This is the blade of a rabbet plane with a 38 mm wide body. It must cut right into the corner, on the right.

It lies on a 45° bed. Measure up the bed from the sole, and across from the right face. A fixed M6 screw with a 10 mm head stands at 43 mm up, 21 mm across; the blade must tip off over that head without tools. Its clamp presses at 3 to 7 mm and at 73 mm, and covers the blade up to 80 mm. An 8 mm wall stands on the right, with an arch 18.5 mm above the sole for the blade to pass under. The mouth's front lip is 5.5 mm ahead of the bed's foot; we want a gap of 1 to 3 mm there.

Cutting force is 200 N. The edge should withdraw at least 1 mm above the sole and allow 10 mm of regrinding. We need 3,000 a year and can't pay for press dies.

Reaching the corner takes a blade wider than the body: 38.5 mm, 0.25 mm proud each side, with sides relieved by 3° so that they rub only along their upper edges.

It is O1 tool steel, laser cut because dies are ruled out, then hardened and ground. It lies bevel down; the 25° bevel leaves 20° of clearance on a 45° bed. At 2.5 mm thick, its edge meets the sole 3.5 mm ahead of the bed's foot, so the mouth gap is 2 mm.

The wide part is 23.5 mm long. Drawn fully up, its shoulder reaches 18.2 mm above the sole, just under the arch. The 24 mm shank then passes the wall with 1 mm to spare.

The slot gives 2 mm of travel up and 14 mm down, for about 13 mm of regrinding. Being 7.5 mm wide on a 6 mm screw, it also allows sideways setting. A 12 mm eye passes the screw's head. The top stands 21 mm beyond the clamp, to be held.

The part in OpenSCAD (millimetres):

```openscad
// Cutter. The full-width blade, bevel down; its eye tips up over the fulcrum screw's head, and it slides out to the left.
//
// X runs up the bed from its foot, Y to the right from the screw's axis, 21 mm in from the body's right face, and Z off the bed.

$fn = 96;
eps = 0.01;

WIDTH = 38;
GRIND_STOCK = 0.15;  // left for grinding on each side of the blade
AXIS_Y = 2;
CUTTER_L = 103.5;
CUTTER_T = 2.5;
CUTTER_BEVEL = 25;
EDGE_AT = -2.3;
BLADE_L = 23.5;
SHANK_W = 24;
TOP_R = 16;
BLADE_W = WIDTH + 0.5;  // both corners stand proud of the body, and the sides fall away behind them
SIDE_RELIEF = 3;
CUTTER_UP = 2;  // travel, to the ends of the slot
CUTTER_DOWN = 14;
SLOT_W = 7.5;  // the slot's play sets the cutter flush or 1 proud; its eye lies just above the screw
SLOT_EYE = 12;
EYE_SHIFT = 5;
FULCRUM_AT = 43;
FULCRUM_D = 6;

// Points along an arc about c, both ends included.
function arc(c, r, from, to) =
    let (n = ceil($fn * abs(to - from) / 360))
    [for (i = [0:n]) let (t = from + (to - from) * i / n) c + r * [cos(t), sin(t)]];

// Points that round the corner p, on the way from a to b.
function fillet(a, p, b, r) =
    let (
        u = (a - p) / norm(a - p),
        v = (b - p) / norm(b - p),
        h = acos(u * v) / 2,
        c = p + (u + v) / norm(u + v) * r / sin(h),
        start = p + u * r / tan(h) - c,
        from = atan2(start.y, start.x)
    )
    arc(c, r, from, from + sign(cross(p - a, b - p)) * (180 - 2 * h));

// The cutter's blank, with grinding stock on the sides of its blade.
module blank_outline() {
    crown = EDGE_AT + CUTTER_L - TOP_R;
    shoulder = EDGE_AT + BLADE_L;
    half = SHANK_W / 2;
    right = AXIS_Y + BLADE_W / 2 + GRIND_STOCK;
    left = AXIS_Y - BLADE_W / 2 - GRIND_STOCK;
    foot = EDGE_AT - eps;

    // the crown's arc runs into the shank's sides through a smaller radius
    top_fillet = 3;
    top_y = half - top_fillet;
    top_x = crown + sqrt(pow(TOP_R - top_fillet, 2) - pow(top_y, 2));
    top_angle = asin(top_y / (TOP_R - top_fillet));
    crown_arc = arc([crown, 0], TOP_R, -top_angle, top_angle);

    polygon(concat(
        [[foot, left]],
        fillet([foot, left], [shoulder, left], [shoulder + 4, -half], 2),
        fillet([shoulder, left], [shoulder + 4, -half], [crown, -half], 4),
        arc([top_x, -top_y], top_fillet, -90, -top_angle),
        [for (i = [1:len(crown_arc) - 2]) crown_arc[i]],
        arc([top_x, top_y], top_fillet, top_angle, 90),
        fillet([crown, half], [shoulder, half], [shoulder, right], 1.5),
        fillet([shoulder, half], [shoulder, right], [foot, right], 1.5),
        [[foot, right]]
    ));
}

module slot() {
    reach = (CUTTER_UP + FULCRUM_D + CUTTER_DOWN - SLOT_W) / 2;
    translate([FULCRUM_AT + (CUTTER_DOWN - CUTTER_UP) / 2, 0])
        hull()
            for (x = [-reach, reach])
                translate([x, 0]) circle(d = SLOT_W);
}

module eye() {
    translate([FULCRUM_AT + EYE_SHIFT, 0]) circle(d = SLOT_EYE);
}

module cutter_blank() {
    translate([0, 0, -eps])
        linear_extrude(CUTTER_T + 2 * eps)
            difference() {
                blank_outline();
                slot();
                eye();
            }
}

heel = EDGE_AT + CUTTER_T / tan(CUTTER_BEVEL);
sole_half = BLADE_W / 2 - CUTTER_T * tan(SIDE_RELIEF);

module sides() {
    rotate([90, 0, 90])
        linear_extrude(4 * CUTTER_L, center = true)
            polygon([
                [AXIS_Y - sole_half, 0], [AXIS_Y + sole_half, 0],
                [AXIS_Y + BLADE_W / 2, CUTTER_T], [AXIS_Y - BLADE_W / 2, CUTTER_T]
            ]);
}

module bevel() {
    over = eps / tan(CUTTER_BEVEL);  // carries the slope past both faces
    rotate([90, 0, 0])
        linear_extrude(2 * WIDTH, center = true)
            polygon([
                [EDGE_AT - over, -eps], [heel + over, -eps],
                [EDGE_AT - over, CUTTER_T + eps]
            ]);
}

difference() {
    intersection() {
        cutter_blank();
        sides();
    }
    bevel();
}
```
